Link a hand lever to a gate arm on a powder line marker; 1,500 a year. The link also latches the lever, because its upper end has to reach through the lever into a notch in a fixed plate.

Lever and arm are both 3 mm plates with 8.6 mm holes, 723 mm apart, and their outer faces lie in one plane. Take that plane as datum and measure inward. At the upper end the notched plate lies from 7 to 10 mm in, and the upright behind it begins at 13 mm. The notches are 8.6 mm wide. To leave one, the lever is rocked outward, which lifts its hole by 4 mm. At the lower end the hopper's side begins at 13 mm. Outside the plane there is room for 25 mm.

The link must be held both ways in each hole, yet come off for cleaning. In use it carries some 40 N. If the gate jams it is pushed with 210 N. Rain and dust.

A round wire with both ends bent inward is link, pivots and latch in one piece. I use 8 mm S235 wire, which turns freely in the 8.6 mm holes.

The push decides the diameter. Over 723 mm an 8 mm wire buckles at about 800 N. A 6 mm one buckles at 250 N, and since the wire runs 15 mm beside the plates it would bow and yield well before that.

The bends have a 12 mm centreline radius, so the inside radius is one wire diameter. The long part lies 13.8 mm outside the datum plane, which leaves room for the bends and a retaining clip.

The upper leg is 24 mm long and ends 10.2 mm in, just through the notched plate and about 3 mm short of the upright. The lower leg needs no latch and is 22 mm.

A 2 mm hole in each leg, just inside the plate, takes a split pin, which can be drawn for cleaning. The rod is zinc plated after drilling.

CAD program (CadQuery, mm):

```python
"""Rod. The upper end, at x = 0, reaches through the lever into a notch.

z = 0 is the axis of the long part, 13.8 mm outside the datum plane; z points outward.
"""

from math import cos, dist, radians, sin
import cadquery as cq

AXLE_Z = 127
HUB_D = 34
LEAN = 19.5
FOOT_X = -378
PIVOT_AT = 564
LEVER_ANGLE = 50
LEVER_ROD_R = 65
ROD_D = 8
ROD_R = 12
ROD_LEGS = (24, 22)
COTTER_D = 2
COTTER_AT = 18.1
ARM_ANGLE = 68.5
ARM_ROD_R = 171


def polar(r, angle, centre=(0, 0)):
    return centre[0] + r * cos(radians(angle)), centre[1] + r * sin(radians(angle))


def on_post(at):
    return polar(at, 90 + LEAN, (FOOT_X, AXLE_Z))


AXLE, PIVOT = (0, AXLE_Z), on_post(PIVOT_AT)
ROD_TOP, ROD_FOOT = polar(LEVER_ROD_R, LEVER_ANGLE, PIVOT), polar(ARM_ROD_R, ARM_ANGLE, AXLE)
ROD_L = dist(ROD_TOP, ROD_FOOT)


def cross_hole(d, z):
    """A drill along y through a round piece that stands on z."""
    return cq.Workplane("XZ").center(0, z).circle(d / 2).extrude(HUB_D, both=True)


path = (
    cq.Workplane("XZ")
    .moveTo(0, -ROD_LEGS[0])
    .lineTo(0, -ROD_R)
    .tangentArcPoint((ROD_R, ROD_R))
    .lineTo(ROD_L - ROD_R, 0)
    .tangentArcPoint((ROD_R, -ROD_R))
    .lineTo(ROD_L, -ROD_LEGS[1])
)
rod = cq.Workplane("XY", origin=(0, 0, -ROD_LEGS[0])).circle(ROD_D / 2).sweep(path)
for x in (0, ROD_L):
    rod = rod.cut(cross_hole(COTTER_D, -COTTER_AT).translate((x, 0, 0)))

result = rod
```
